A 130 mm square servo motor of 10 kg, with 21.5 N m at peak, has to be joined to a gear reducer in line with it. Measured from the adapter's reducer end, the reducer's 80 mm neck reaches 4 mm in and has four M5 threads on a 68 mm circle, while the motor's face lies at 33 mm, with a 110 mm spigot 5 mm long and four M8 screws on a 145 mm circle, on the diagonals. Inside, a 50 mm clamping hub turns between 3 and 17 mm; its M6 screw lies at 10 mm, 16.5 mm off the axis, and must be reached with a key from the side once the motor is on. The joint stands in splashes, and 450 a year are needed.

The motor must sit in line with the reducer, so both registers are milled in one holding from the motor's side, the neck's with a T-slot cutter through the bore. The part is 6061 plate, 33 mm thick, in the motor's own square outline with trimmed corners.

From the motor's side a 96 mm pocket leaves an 18 mm floor. The four M5 heads stand on it, with 14 mm of metal between them and the neck's face. At peak torque they share 21.5 / 0.034 = 632 N by friction. A 56 mm bore clears the hub by 3 mm all round.

The key's way runs through that floor: an 8.5 mm hole at 10 mm height, which clears both the neck's recess and the floor's top. Its outer 13 mm are threaded M10 for a plug against splashes.

The 110 mm register is 6 mm deep, so the motor seats on its face. The M8 threads are 20 mm deep, for strength in aluminium.

CAD program (OpenSCAD, mm):

```openscad
// Motor adapter.

$fn = 192;

EPS = 0.01;
EDGE = 0.5;
LEAD = 1;
PITCH = [[3, 0.5], [4, 0.7], [5, 0.8], [6, 1], [8, 1.25], [10, 1.5], [16, 2]];
TAP_DRILL = [[3, 2.5], [4, 3.3], [5, 4.2], [6, 5], [8, 6.8], [10, 8.5], [16, 14]];
CLEAR = [[3, 3.4], [4, 4.5], [5, 5.5], [6, 6.6], [8, 9], [10, 10.5]];
ADAPTER_AT = 184;
MOTOR_AT = 217;
NECK_D = 80;
HUB_HEAD_AT = 187;
HUB_HEAD_L = 14;
CLAMP_AT = HUB_HEAD_AT + HUB_HEAD_L / 2;
CLAMP_Y = -16.5;
ADAPTER_RECESS = 4;
ADAPTER_BORE = 56;
ADAPTER_ROOM = 96;
ADAPTER_FLOOR = 18;
ADAPTER_PCD = 68;
PLUG_DEPTH = 13;
FRAME = 130;
FRAME_CORNER = 165;
MOTOR_SPIGOT = 110;
MOTOR_SPIGOT_L = 5;
MOTOR_PCD = 145;
MOTOR_DEPTH = 20;

function spaced(count, start = 0) = [for (i = [0 : count - 1]) start + 360 * i / count];

function drilled_depth(size, depth) = depth + 2 * lookup(size, PITCH);

module circle_of(diameter, angles) {
    for (angle = angles)
        rotate([0, 0, angle]) translate([diameter / 2, 0, 0]) children();
}

// A hole that goes down from z = 0.
module hole(d, depth) {
    translate([0, 0, -depth]) cylinder(d = d, h = depth + EPS);
}

// A tapped hole that goes down from z = 0, with its core hole beyond.
module tapped(size, depth, drilled = undef) {
    hole(size, depth);
    hole(lookup(size, TAP_DRILL), is_undef(drilled) ? drilled_depth(size, depth) : drilled);
}

// The chamfer of a hole's rim at z = 0.
module rim(d) {
    translate([0, 0, -EDGE])
        cylinder(r1 = d / 2, r2 = d / 2 + EDGE + EPS, h = EDGE + EPS);
}

module frame_outline(size = FRAME, corner = FRAME_CORNER) {
    intersection() {
        square(size, center = true);
        circle(d = corner);
    }
}

module frame(length) {
    hull() {
        linear_extrude(length) frame_outline(FRAME - 2 * EDGE, FRAME_CORNER - 2 * EDGE);
        translate([0, 0, EDGE]) linear_extrude(length - 2 * EDGE) frame_outline();
    }
}

CORNERS = spaced(4, 45);
SQUARE = spaced(4);

length = MOTOR_AT - ADAPTER_AT;

difference() {
    frame(length);
    translate([0, 0, -EPS]) cylinder(d = ADAPTER_BORE, h = length + 2 * EPS);
    mirror([0, 0, 1]) {
        hole(NECK_D, ADAPTER_RECESS);
        rim(NECK_D);
    }
    translate([0, 0, length]) {
        hole(MOTOR_SPIGOT, MOTOR_SPIGOT_L + LEAD);
        rim(MOTOR_SPIGOT);
        hole(ADAPTER_ROOM, length - ADAPTER_FLOOR);
        circle_of(MOTOR_PCD, CORNERS) tapped(8, MOTOR_DEPTH);
    }
    circle_of(ADAPTER_PCD, SQUARE)
        translate([0, 0, -EPS]) cylinder(d = lookup(5, CLEAR), h = length + 2 * EPS);
    // for the clamp screw's key
    translate([FRAME / 2, CLAMP_Y, CLAMP_AT - ADAPTER_AT])
        rotate([90, 0, 90]) tapped(10, PLUG_DEPTH, drilled = FRAME / 2);
}
```
